A landing leg of a 56 kg drone is fixed under the hub, at the root of an arm. Datum: the root's inner end, on the hub's underside; x outward along the arm, z up.

1. The root has M4 threads at x 10 and 52, y ±36, above a 2 mm plate with clearance holes.
2. Two 5 mm dowels end flush with the underside at x 31, y ±36. They must not be able to drop out.
3. The leg is a 20 mm tube, upright at x 72, y -20. Its top is at z -4, and it has a 4.5 mm cross hole along x at z -24.
4. Another bracket starts at y -48; stay clear of it.
5. Standing, the leg carries 137 N; allow three times that on touchdown. Its foot stands outside, so it bends. In flight it pulls down with 150 N.
6. Legs come off for repair. Outdoors.
7. 100 a year.

The leg stands beyond the root's screws, so the part is a flat base with a socket at its outer corner. I mill it from 6061-T6.

The base is 4 mm thick and picks up all four M4 threads. It stays within y ±42, 6 mm from the next bracket. A window of 32 x 54 mm lightens it but leaves metal over both dowels, which therefore can't fall out.

The socket is a 27 mm square boss with 8 mm corners, 38 mm deep. Its bore of 20.2 mm lets the leg slide in by hand and leaves 3.4 mm of wall. The leg's end bears on the 4 mm base, so the 410 N of a touchdown goes straight into the hub and not through a bolt. The 34 mm of bore, 1.7 times the leg's diameter, hold it against bending. One M4 cross bolt carries the 150 N pull in flight and comes out for repair.

The part in build123d (millimetres):

```python
"""Right leg socket."""

import math
from build123d import *

SLIP = 0.1  # play of a tube in a clamp or socket
CLEAR = {3: 3.4, 4: 4.5, 5: 5.5, 6: 6.6, 8: 9.0}
ROOT_FLANGE_W = 84
ROOT_BOLTS = [(x, y) for x in (10, 52) for y in (-36, 36)]
LEG_D = 20
SOCKET_X, SOCKET_Y, SOCKET_W, SOCKET_CORNER, SOCKET_H, SOCKET_T, SOCKET_BOLT_Z, SOCKET_EAR = 72, 20, 27, 8, 38, 4, -24, 6
UP = (Align.CENTER, Align.CENTER, Align.MIN)
CUT = Mode.SUBTRACT
X = Vector(1, 0, 0)
Z = Vector(0, 0, 1)


def rod(at, way, d, length, mode=Mode.ADD):
    with Locations(Plane(at, z_dir=way)):
        Cylinder(d / 2, length, align=UP, mode=mode)


def hole(at, way, d, depth):
    rod(at, way, d, depth, CUT)


hand = -1

at = (SOCKET_X, hand * SOCKET_Y)
with BuildPart() as part:
    with BuildSketch() as base:
        Polygon(*[(x + math.copysign(SOCKET_EAR, x - 30), y + math.copysign(SOCKET_EAR, y)) for x, y in ROOT_BOLTS[:2][::hand]][::-1],
            (ROOT_BOLTS[-1][0] + SOCKET_EAR, -hand * ROOT_FLANGE_W / 2), (SOCKET_X + SOCKET_W / 2 + 2, hand * 4),
            (SOCKET_X + SOCKET_W / 2 + 2, hand * ROOT_FLANGE_W / 2), align=None)
        fillet(base.vertices(), SOCKET_EAR)
        with Locations((28, 0)):
            RectangleRounded(32, 54, 8, mode=CUT)
    extrude(amount=SOCKET_T, dir=-Z)
    with BuildSketch():
        with Locations(at):
            RectangleRounded(SOCKET_W, SOCKET_W, SOCKET_CORNER)
    extrude(amount=-SOCKET_H)
    hole((*at, -SOCKET_T), -Z, LEG_D + 2 * SLIP, SOCKET_H)
    with Locations(*ROOT_BOLTS):
        Hole(CLEAR[4] / 2)
    hole((SOCKET_X - SOCKET_W, at[1], SOCKET_BOLT_Z), X, CLEAR[4], 2 * SOCKET_W)

result = part.part
```
